A hydraulic directional valve has a 35 mm spool bore through its iron body, and each end needs a cover. That makes 6,000 a year.

Measure from the joint face and the bore's axis.

- **Spool:** at the end of its stroke its 35 mm land stands 8 mm inside the cover. Its 24 mm stub must stop 34 mm from the joint face.
- **Seal:** a 44.04 × 3.53 mm O-ring against the body's flat face. The bore's mouth there is 43 mm wide.
- **Screws:** the body has four M10 threads, 21 mm deep, at ±24.5 mm both ways. We stock M10 × 60 screws, which clamp with about 30 kN each.
- **Room:** the valve's foot juts out 36.5 mm below the axis. Cover and screw heads may reach 71 mm from the joint.

The oil reaches 315 bar. Outside there is oil splash and dust.

At 315 bar the oil pushes on the sealed area with π/4 × 51² × 31.5 = 64 kN. That is 16 kN a screw, against 30 kN of clamp.

I cast the cover in GJL-300 iron, with 1° of draft and 3 mm of stock on the joint face, then mill it and paint it. The pocket is 38 mm wide, which leaves 1.5 mm round the spool's land. It is 34 mm deep, so its floor is the spool's stop.

The floor is 15.5 mm thick in the middle and about 14 mm at the pocket's edge. There it bears roughly 0.75 × 31.5 × (19/14)² = 44 MPa.

The O-ring lies in a recess 51 mm wide and 2.7 mm deep, which squeezes the cord by 24%. The crown is cut away at the corners for screw seats at 42 mm. A 60 mm screw then enters the body by 18 mm of the 21 available.

CAD program (build123d, mm):

```python
"""End cover. Its origin is where the bore's axis meets the joint face; z points out of the body, and y up."""

from math import radians, tan
from build123d import *

UP = (0, 0, 1)
DOWN = (0, 0, -1)
STANDING = (Align.CENTER, Align.CENTER, Align.MIN)
ENDS = (-1, 1)
DRAFT = 1
LEAN = tan(radians(DRAFT))
RECESS_DEPTH = 2.7
BODY_W = 70
AXIS_Z = 59
NECK_Z = 24
SHOULDER_Z = 97
STOCK = 3  # on the joint face
COVER_SEAT, COVER_CORNER, COVER_CROWN, COVER_DOME_R, COVER_NOTCH_R = 42, 43, 49.5, 170, 12
COVER_PARTING, COVER_SEAT_D, COVER_PAD, COVER_PAD_ANGLE, COVER_BLEND_R, COVER_EDGE_R = 40, 16.5, (17, 8), 10, 2, 1.5
COVER_SCREWS = [(x * 24.5, y * 24.5) for x in ENDS for y in ENDS]
COVER_HOLE_D = 11
POCKET_D, POCKET_DEPTH, COVER_RECESS_D = 38, 34, 51


def at(places, z):
    return [(x, y, z) for x, y in places]


def bore(places, way, d, depth):
    """Cuts a round hole at each place of the part being built."""
    with Locations(*[Plane(place, z_dir=way) for place in places]):
        Cylinder(d / 2, depth, align=STANDING, mode=Mode.SUBTRACT)


def drafted(outline, start, end, angle):
    """An outline on the level start, drawn to the level end and narrowing on the way."""
    with BuildPart() as piece:
        with BuildSketch(Plane.XY.offset(start)):
            add(outline)
        extrude(amount=end - start)
        sides = piece.faces().filter_by(Plane.XY, reverse=True)
        draft(sides, Plane((0, 0, start), z_dir=UP if end > start else DOWN), angle)
    return piece.part


def cover_casting():
    with BuildSketch() as plan:
        with Locations((0, (NECK_Z + SHOULDER_Z) / 2 - AXIS_Z)):
            RectangleRounded(BODY_W - 0.5, SHOULDER_Z - NECK_Z + 0.5, 4)
    with BuildSketch() as corner:
        RectangleRounded(4 * COVER_NOTCH_R, 4 * COVER_NOTCH_R, COVER_NOTCH_R)
    with BuildPart() as notch:
        add(drafted(corner.sketch, COVER_CORNER, COVER_CROWN, -30))
        fillet(notch.edges().group_by(Axis.Z)[0], COVER_BLEND_R)
    with BuildPart() as casting:
        add(drafted(plan.sketch, COVER_PARTING, COVER_CROWN + 1, DRAFT))
        with Locations((0, 0, COVER_CROWN - COVER_DOME_R)):
            Sphere(COVER_DOME_R, rotation=(90, 0, 0), mode=Mode.INTERSECT)
        with Locations(*[(x + COVER_NOTCH_R * x / abs(x), y + COVER_NOTCH_R * y / abs(y)) for x, y in COVER_SCREWS]):
            add(notch.part, mode=Mode.SUBTRACT)
        dome = casting.faces().filter_by(GeomType.SPHERE).edges()
        fillet([e for e in casting.edges(Select.NEW) if e in dome], COVER_BLEND_R)
        sides = casting.faces().filter_by(lambda face: abs(face.normal_at().Z) < 2 * LEAN)
        fillet([e for e in sides.edges() if e.bounding_box().min.Z > COVER_PARTING + 1], COVER_EDGE_R)
        add(drafted(plan.sketch, COVER_PARTING, -STOCK, DRAFT))
        with BuildSketch(Pos(0, 0, COVER_CROWN - COVER_DOME_R) * Rot(-COVER_PAD_ANGLE, 0, 0) * Pos(0, 0, COVER_DOME_R - 1)):
            RectangleRounded(*COVER_PAD, 1.5)  # pad for the pattern number
        extrude(amount=1.5, taper=20)
    return casting.part


with BuildPart() as cover:
    add(cover_casting())
    split(bisect_by=Plane.XY)
    bore([(0, 0, 0)], UP, POCKET_D, POCKET_DEPTH)
    bore([(0, 0, 0)], UP, COVER_RECESS_D, RECESS_DEPTH)
    bore(at(COVER_SCREWS, 0), UP, COVER_HOLE_D, COVER_CROWN)
    bore(at(COVER_SCREWS, COVER_SEAT), UP, COVER_SEAT_D, 10)

result = cover.part
```
